- Nine cables and air tubes cross a robot's shoulder side by side through a cast tunnel. They must be held there so that movement further on doesn't drag them through.
- Tunnel at this place: 67.2 mm wide, 28.2 mm high, corners of 8.6 mm radius, rough as cast and slightly tapered. Its mid-plane is the datum, and the lines lie along it.
- Lines: 4 to 5 mm thick, among them 4 mm air tubes that must not be pinched shut.
- About 10 mm of tunnel length is free.
- The lines are laid in during assembly, already fitted with plugs.
- Grease and oil mist are possible. 4,000 robots a year.

Plugs won't pass through a row of tight holes, so the grip has to open. I split it at the mid-plane: two identical pads, one turned over, close on the flat row from above and below.

Each pad is drawn to stop 1.8 mm short of the mid-plane. It is also 0.3 mm over at its back, so the tunnel's wall pushes it in to 1.5 mm. That leaves a slot of about 3 mm, which is 1 mm less than a 4 mm tube and up to 2 mm less than the thicker cables, and the rubber gives way round each. Even if the rubber gave nothing, a common tube of 4 mm with a 2.5 mm bore would stay open by about 1.5 mm.

The outline follows the tunnel but is 67.8 mm wide, about 0.3 mm over on each side, so that it sits tight in the rough casting while its glue sets. Nitrile stands the oil. With straight walls and no holes, the pad can be cut from 8 mm sheet on a steel-rule die, a cheap tool for 8,000 pieces.

The part in OpenSCAD (millimetres):

```openscad
// Cable pad.

$fn = 96;

TUNNEL = [66, 27];
TUNNEL_R = 8;
PAD_SLOT = 3.6;
thick = 8;
grown = 0.9;   // grips the cables in the tunnel
foot_r = 1;

corner = TUNNEL / 2 - [TUNNEL_R, TUNNEL_R];
r = TUNNEL_R + grown;

module upper_half_disc(r) {
    intersection() {
        circle(r);
        translate([-r, 0]) square(2 * r);
    }
}

linear_extrude(thick)
    hull()
        for (way = [-1, 1]) {
            translate([way * corner[0], corner[1]])
                upper_half_disc(r);
            translate([way * (TUNNEL[0] / 2 - 0.1), PAD_SLOT / 2 + foot_r])
                circle(foot_r);
        }
```
